Under a drone's belly, one block holds the upper ends of a left and a right landing leg. Origin: its middle, on the legs' common axis x; y points away from the aircraft's middle, z up.

1. Legs: tubes of 9 ±0.03 mm that start at x ±20, each with a vertical 3.2 mm hole at x ±26. A leg must be released from below, and no play may remain.
2. Below, a plate at z -6.5 has 3.4 mm holes at (±26, 0) and 8 mm holes at (±55, -8.5).
3. Above, four spacer sleeves end at z 6.5. M3 frame screws pass at (±35.25, -8.95) and (±45.5, 8.81).
4. The block lies in a recess 33 mm wide with its roof at z 7.5. A 14 mm cable grommet hangs from the roof at the origin, down to z 5.5.
5. Each leg may bring 127 N upward at x ±314.
6. Outdoors; 300 a year.

A leg's 127 N acts 254 mm outside the block's end, which makes 32 N m. The block is 120 mm long, so it holds 40 mm of each leg, and the forces at the ends of that seat reach about 0.9 kN. Only 2 mm of metal is left over and under the bore, hence 7075.

It is milled to one outline: a 16 mm bar with ears, up to 26 mm across, round the middle and the screws beside the axis. A 15 mm eye clears the grommet and lets the cables through.

The bores are reamed to 9.05 mm, so the largest tube still enters. A 1 mm saw slit opens 17 mm of each bore from the side. The pinch screw at x ±55 runs free in the lower jaw and bites in the upper one, which closes the play. The second screw, at x ±26, is threaded into the block, passes through the leg's hole and keeps the leg from turning or pulling out.

The part in build123d (millimetres):

```python
"""Leg clamp. The origin lies on the legs' axis; +y points away from the aircraft's middle."""

import math
from build123d import *

ARMS = 6
ARM_ANGLES = [360 / ARMS * k for k in range(ARMS)]
M3_CLEAR = 3.4
LEG_Y = 70
CORNER_FOOT_R = (70.5, 91)
CLAMP_L, CLAMP_W, CLAMP_WAIST, CLAMP_H, CLAMP_BLEND, CLAMP_CORNER, CLAMP_EYE = 120, 26, 16, 13, 5.5, 2, 15
CLAMP_EARS, PINCH_X, PINCH_Y, SLIT, SLIT_SAW_D = [(-9, 9), (41, 50), (31, CLAMP_L / 2)], 55, -8.5, 1, 40  # ears: in the middle, outer, inner
LEG_D = 9
LEG_FROM = 20
LEG_SCREW_AT = 6
LEG_SOCKET_D, CLAMP_SLIT_IN = LEG_D + 0.05, 4  # the clamp's bores are reamed for precision-drawn tube, 9 +-0.03; its saw runs so far into them
DOWN = (Align.CENTER, Align.CENTER, Align.MAX)


def polar(r, angle):
    return r * math.cos(math.radians(angle)), r * math.sin(math.radians(angle))


def four(x, y):
    return [(x, y), (-x, y), (-x, -y), (x, -y)]


CORNER_ANGLES = [a for a in ARM_ANGLES if a % 180]
FRAME_SCREWS = [polar(r, a) for a in CORNER_ANGLES for r in CORNER_FOOT_R]
CROSS_SCREWS, PINCH_SCREWS = four(LEG_FROM + LEG_SCREW_AT, LEG_Y), four(PINCH_X, LEG_Y + PINCH_Y)


def clamp_outline():
    end, wide = CLAMP_L / 2, CLAMP_W / 2
    with BuildSketch() as outline:
        Rectangle(CLAMP_L, CLAMP_WAIST)
        for (start, stop), sides in zip(CLAMP_EARS, ((1, -1), (1,), (-1,))):
            for side in sides:
                Polygon(*[(x, side * y) for x, y in ((stop + wide, 0), (stop, wide), (start, wide), (start - wide, 0))][::side], align=None)
        mirror(about=Plane.YZ)
        Rectangle(CLAMP_L, CLAMP_W, mode=Mode.INTERSECT)
        fillet(outline.vertices().filter_by(lambda corner: abs(corner.X) < end - 1), CLAMP_BLEND)
        fillet(outline.vertices().filter_by(lambda corner: abs(corner.X) > end - 1), CLAMP_CORNER)
    return outline.sketch


CLAMP_HOLES = [(x, y - LEG_Y) for x, y in FRAME_SCREWS if y > 0]
CLAMP_THREADS = [(x, y - LEG_Y) for x, y in CROSS_SCREWS + PINCH_SCREWS if y > 0]
CLAMP_BORE_L, CLAMP_LEAD_IN_D = CLAMP_L / 2 - LEG_FROM + 0.5, LEG_SOCKET_D + 0.8
CLAMP_MOUTHS = [Location((side * CLAMP_L / 2, 0, 0), (0, side * 90, 0)) for side in (1, -1)]
SLIT_Y = CLAMP_SLIT_IN - (LEG_D + SLIT_SAW_D) / 2  # the saw's way

with BuildPart() as clamp:
    with BuildSketch():
        add(clamp_outline())
        Circle(CLAMP_EYE / 2, mode=Mode.SUBTRACT)
        with Locations(*CLAMP_HOLES):
            Circle(M3_CLEAR / 2, mode=Mode.SUBTRACT)
        with Locations(*CLAMP_THREADS):
            Circle(3 / 2, mode=Mode.SUBTRACT)
    extrude(amount=CLAMP_H / 2, both=True)
    with Locations(*CLAMP_MOUTHS):
        CounterSinkHole(LEG_SOCKET_D / 2, CLAMP_LEAD_IN_D / 2, CLAMP_BORE_L, 90)
    with Locations((PINCH_X, PINCH_Y), (-PINCH_X, PINCH_Y)):
        Cylinder(M3_CLEAR / 2, CLAMP_H, align=DOWN, mode=Mode.SUBTRACT)
    with Locations((PINCH_X, SLIT_Y), (-PINCH_X, SLIT_Y)):
        Cylinder(SLIT_SAW_D / 2, SLIT, mode=Mode.SUBTRACT)
    with Locations((PINCH_X + SLIT_SAW_D / 2, SLIT_Y), (-PINCH_X - SLIT_SAW_D / 2, SLIT_Y)):
        Box(SLIT_SAW_D, SLIT_SAW_D, SLIT, mode=Mode.SUBTRACT)

result = clamp.part
```
